In the elbow of a robot arm, a belt pulley turns the input of a hollow reducer some way ahead of it, and this shaft joins the two. A path for cables must stay open through it: a tube of Ø27 passes along the axis and turns at another speed. From the shaft's rear end, a 35 × 47 × 7 ball bearing sits at 0 to 7 mm and the pulley, bore 35, at 7 to 21 mm. The reducer's input hub, also bore 35, lies at 165 to 199 mm, and a seal begins at 203 mm. The hub and pulley each have a radial M4 thread, at 170 and 15 mm. Peak torque is 3.2 N m at up to 4,060 rpm; thrust is taken in the reducer. Yearly need: 800.

Two diameters are given: 35 mm outside for the bearing and both hubs, and more than 27 mm inside. A 29 mm bore leaves 1 mm all round the cable tube and a 3 mm wall. Torsion hardly matters: 3,200 × 17.5/77,900 = 0.7 MPa.

The shaft is turned from C45 tube, because set screws and a pressed bearing need a hard, round surface. It is 201 mm long and ends 2 mm short of the seal.

Between pulley and hub the diameter grows to 38 mm, from 21 to 165 mm. Its two shoulders set the distance between them without spacers. The rear seat is ground 0.01 mm over 35 so that the bearing grips; the front end stays at 35 and slides into the hub.

Under each set screw a flat 0.8 mm deep and 6 mm long takes the torque and keeps burrs below the surface. Both ends have 0.5 mm lead-ins. The steel is blackened against rust.

CAD program (build123d, mm):

```python
"""J4 drive shaft, about z. Its rear end, from which the brief measures, lies at z = 65, and its front end at z = 266."""

from typing import NamedTuple
from build123d import *

LEAD_IN = 0.5
JOURNAL = 0.01
DECK_TOP = 206
J1_CASE_FACE = 256
DRUM_FACE = 12
J2_CASE_FACE = -14
ELBOW_FACE = 28
J3_CASE_FACE = 2
J4_PLATE = (60, 72)
J4_BELT = 80
J4_ROLLER_FACE = 302
J4_SHAFT_D = 35
J4_SHAFT_BORE = 29
BELT_WIDE = 9


class Cycloidal(NamedTuple):
    body: int
    back: int
    flange: int
    thick: int
    case_bolts: tuple  # size, count, pitch circle
    output: int
    reach: int
    output_bolts: tuple
    bore: int


class Wave(NamedTuple):
    steps: list  # the case's radius and depth behind the output face
    output: int
    core: int
    seat: int
    cup: float
    cup_end: int
    race: int  # depth at which the output bearing ends
    case_bolts: tuple
    output_bolts: tuple


CYCLOIDALS = {"J1": Cycloidal(180, 12, 222, 16, (8, 12, 204), 190, J1_CASE_FACE - DECK_TOP, (10, 10, 136), 62),
              "J2": Cycloidal(152, 27, 183, 14, (8, 12, 168), 130, DRUM_FACE + 4 - J2_CASE_FACE, (10, 12, 104), 34),
              "J3": Cycloidal(108, 31, 133, 12, (6, 12, 121), 94, ELBOW_FACE + 4 - J3_CASE_FACE, (10, 8, 68), 34)}
WAVES = {"J4": Wave([(55, 30), (55, 38), (44, 38), (44, 52), (33, 52), (33, 68)], 80, 45, 0, 32, 46, 28, (5, 8, 100), (5, 8, 60)),
         "J5": Wave([(35, 2), (35, 16), (43, 16), (43, 23), (35, 23), (35, 40), (16, 40), (16, 43)], 56, 25.5, 32, 25.5, 35, 12, (4, 8, 78), (5, 8, 27)),
         "J6": Wave([(42, 5), (42, 14), (35, 14), (35, 18), (26, 18), (26, 42)], 66, 26, 33, 21, 34, 15, (3, 6, 76), (3, 8, 59))}


def block(x0, x1, y0, y1, z0, z1):
    return Solid.make_box(x1 - x0, y1 - y0, z1 - z0, Plane((x0, y0, z0)))


J1, J2, J3, J4, J5, J6 = *CYCLOIDALS.values(), *WAVES.values()
J4_OUTPUT = J4_ROLLER_FACE + 8


def eased(profile, *which):
    """A profile with a lead-in chamfer at the corners named."""
    out = []
    for k, point in enumerate(profile):
        here = Vector(*point)
        out += [tuple(here + (Vector(*profile[(k + n) % len(profile)]) - here).normalized() * LEAD_IN)[:2] for n in (-1, 1)] if k in which else [point]
    return out


PULLEY_WIDE, WAVE_HUB, FLAT_DEEP = BELT_WIDE + 3, 34, 0.8
J4_HUB_END = J4_OUTPUT - J4.cup_end - WAVE_HUB
J4_SET_SCREWS = (J4_BELT, J4_HUB_END + 5)


def j4_shaft_profile():
    r, bore, start, collar, end = J4_SHAFT_D / 2, J4_SHAFT_BORE / 2, J4_PLATE[1] - 7, J4_BELT + PULLEY_WIDE / 2, J4_HUB_END + WAVE_HUB + 2
    return eased([(bore, start), (r + JOURNAL / 2, start), (r + JOURNAL / 2, collar), (r + 1.5, collar), (r + 1.5, J4_HUB_END), (r, J4_HUB_END), (r, end), (bore, end)], 0, 1, 6, 7)


profile = j4_shaft_profile()
cuts = [block(J4_SHAFT_D / 2 - FLAT_DEEP, 30, -15, 15, z - 3, z + 3) for z in J4_SET_SCREWS]

with BuildPart() as piece:
    with BuildSketch(Plane.XZ):
        Polygon(*profile, align=None)
    revolve(axis=Axis.Z)
    if cuts:
        add(list(cuts), mode=Mode.SUBTRACT)

result = piece.part
```
